With the cover off a humidifier for service, fingers must be kept from the mains half of its control board. Datum: the wall for depth, the underside of the board's steel tray for height, and the inner face of the tray's right wall for distance to the left.

- Board: top face at height 13.6, from 33 to 225 mm deep. Mains parts lie less than 120 mm deep.
- Wires over the board rise to height 40. Heater leads leave forwards, 33 to 45 mm left, up to height 37. The board's supply module also stands there, about 120 mm deep and more than 32 mm left.
- Fixing points: M3 threads in the right wall, 45 and 107 mm deep at height 60; one in an ear whose outer face is 97.6 mm left, 95 mm deep at height 10.
- Free height: 85 mm.
- The fuse and relays should stay visible.
- Warm air; a finger's push. 1,500 a year.

A metal hood would itself need distance from live terminals. I use clear, flame-retardant polycarbonate, 1 mm thick, which insulates and shows the fuse. At this volume a steel-rule die cuts the blank, and the sheet is folded at 1.6 mm inside radius.

The roof lies at height 48, 8 mm over the highest wires above the board, and covers from 7 to 128 mm deep. On the right it turns up against the tray's wall, where two screws hold it. On the left it turns down outside the ear to 4 mm above the tray's underside, and one screw holds it there. Fixed on both sides, it can't be lifted at one edge.

The front flap reaches down to height 19 all the way across the board, 5.4 mm above its bare face. If it stopped at height 40 to let the heater leads out beneath it, the gap would be 26 mm high. A finger is about 12 mm thick: it would get through, and the mains parts begin just behind. So the leads have an opening of their own, 32 to 46 mm left and from height 32 to 38, in which they lie side by side. A slit 5 mm wide leads up to it from the flap's lower edge, and the leads pass through it one at a time as the hood goes on.

The flap's rear face is 127 mm deep, about 7 mm in front of the supply module. Its front face is 4 mm behind the heads of the board's screws, which stand 135 mm deep.

Between the board's left edge and the hood's left side, 11.8 mm is free. The board is only 1.6 mm thick and open beneath, so a finger on the tray's floor would slip past a flap that ended at height 19 here: the board's lower edge is 7.5 mm from the finger's middle, and the finger needs only 6 mm. So the hood's left side turns inwards at its front edge and closes this space down to height 4. Held along its whole fold, this tab is stiffer than a tongue hung from the flap. It stops 1 mm from the board. The control wires run here one above another, about 91 mm left and at heights 13 to 19; a slot 3 mm wide, open below and up to height 21, lets them through.

Whether a finger can still reach live parts, also when it pushes the flap back, is to be tested. The largest gap left is under the board, which is open on the left in front of the hood: 10.8 mm above the tray's floor. A 12 mm finger doesn't fit in, but its tip may, so the test must try there too.

The model, in CadQuery:

```python
"""Guard. A hood over the mains side, screwed on both sides; its front flap reaches down before all the mains parts.

The wall is Y = 0, and depth runs towards -Y. The tray's underside is at Z = 298, the inner face of its right wall at X = -26.21; left is -X.
"""

import cadquery as cq

T = 1.21
R = 1.6
BEND = R + T
CLEAR = {3: 3.4, 4: 4.5}
PANEL_X = -72
TRAY_X = (-121, -25)
TRAY_Z = 298
TRAY_TOP = 366
TRAY_EAR_Y = -95
GUARD_T = 1
GUARD_Z = 346
GUARD_Y = (-128, -7)
GUARD_X = (TRAY_X[0] - BEND, TRAY_X[1] - T)
LEADS_X = (PANEL_X, PANEL_X + 14)  # the heater leads, side by side
LEADS_Z = (TRAY_Z + 32, TRAY_Z + 38)
SLIT = 5  # lets one lead through at a time, but no finger
BOARD_X = PANEL_X - 40  # the board's left edge
WIRES_X = (-118.5, -115.5)  # the control wires, one above another

(left, right), (front, rear) = GUARD_X, GUARD_Y
bend = R + GUARD_T
top = GUARD_Z + GUARD_T

# hood: right flange up, top plate, left flange down
hood = (
    cq.Workplane("ZX", origin=(0, front + bend, 0))
    .moveTo(TRAY_TOP, right)
    .lineTo(GUARD_Z + bend, right)
    .tangentArcPoint((GUARD_Z, right - bend), relative=False)
    .lineTo(GUARD_Z, left + R)
    .tangentArcPoint((GUARD_Z - R, left), relative=False)
    .lineTo(TRAY_Z + 4, left)
    .lineTo(TRAY_Z + 4, left - GUARD_T)
    .lineTo(GUARD_Z - R, left - GUARD_T)
    .tangentArcPoint((top, left + R), relative=False)
    .lineTo(top, right - bend)
    .tangentArcPoint((GUARD_Z + bend, right - GUARD_T), relative=False)
    .lineTo(TRAY_TOP, right - GUARD_T)
    .close()
    .extrude(rear - front - bend)
)

# front flap
flap = (
    cq.Workplane("YZ", origin=(BOARD_X, 0, 0))
    .moveTo(front + 10, top)
    .lineTo(front + bend, top)
    .tangentArcPoint((front, top - bend), relative=False)
    .lineTo(front, TRAY_Z + 19)
    .lineTo(front + GUARD_T, TRAY_Z + 19)
    .lineTo(front + GUARD_T, top - bend)
    .tangentArcPoint((front + bend, GUARD_Z), relative=False)
    .lineTo(front + 10, GUARD_Z)
    .close()
    .extrude(right - 6 - BOARD_X)
)

# tab: the left flange turns inwards and closes the space beside the board
tab = (
    cq.Workplane("XY", origin=(0, 0, TRAY_Z + 4))
    .moveTo(left - GUARD_T, front + 10)
    .lineTo(left - GUARD_T, front + bend)
    .tangentArcPoint((left + R, front), relative=False)
    .lineTo(BOARD_X - 1, front)
    .lineTo(BOARD_X - 1, front + GUARD_T)
    .lineTo(left + R, front + GUARD_T)
    .tangentArcPoint((left, front + bend), relative=False)
    .lineTo(left, front + 10)
    .close()
    .extrude(GUARD_Z - 4 - (TRAY_Z + 4))
)

# opening for the heater leads, and the slit by which they enter it from below
opening = cq.Workplane("XY", origin=(LEADS_X[0], front, LEADS_Z[0])).box(
    LEADS_X[1] - LEADS_X[0], GUARD_T, LEADS_Z[1] - LEADS_Z[0], centered=False
)
slit = cq.Workplane("XY", origin=((sum(LEADS_X) - SLIT) / 2, front, TRAY_Z)).box(
    SLIT, GUARD_T, LEADS_Z[1] - TRAY_Z, centered=False
)

# slot in the tab for the control wires, open below
wire_slot = cq.Workplane("XY", origin=(WIRES_X[0], front, TRAY_Z)).box(
    WIRES_X[1] - WIRES_X[0], GUARD_T, 21, centered=False
)

# screw holes
right_holes = (
    cq.Workplane("YZ", origin=(right - GUARD_T, 0, 0))
    .pushPoints([(-107, 358), (-45, 358)])
    .circle(CLEAR[3] / 2)
    .extrude(4, both=True)
)
left_hole = (
    cq.Workplane("YZ", origin=(left - GUARD_T, 0, 0))
    .center(TRAY_EAR_Y, TRAY_Z + 10)
    .circle(CLEAR[3] / 2)
    .extrude(4, both=True)
)

result = (
    hood.union(flap)
    .union(tab)
    .cut(opening)
    .cut(slit)
    .cut(wire_slot)
    .cut(right_holes)
    .cut(left_hole)
)
```
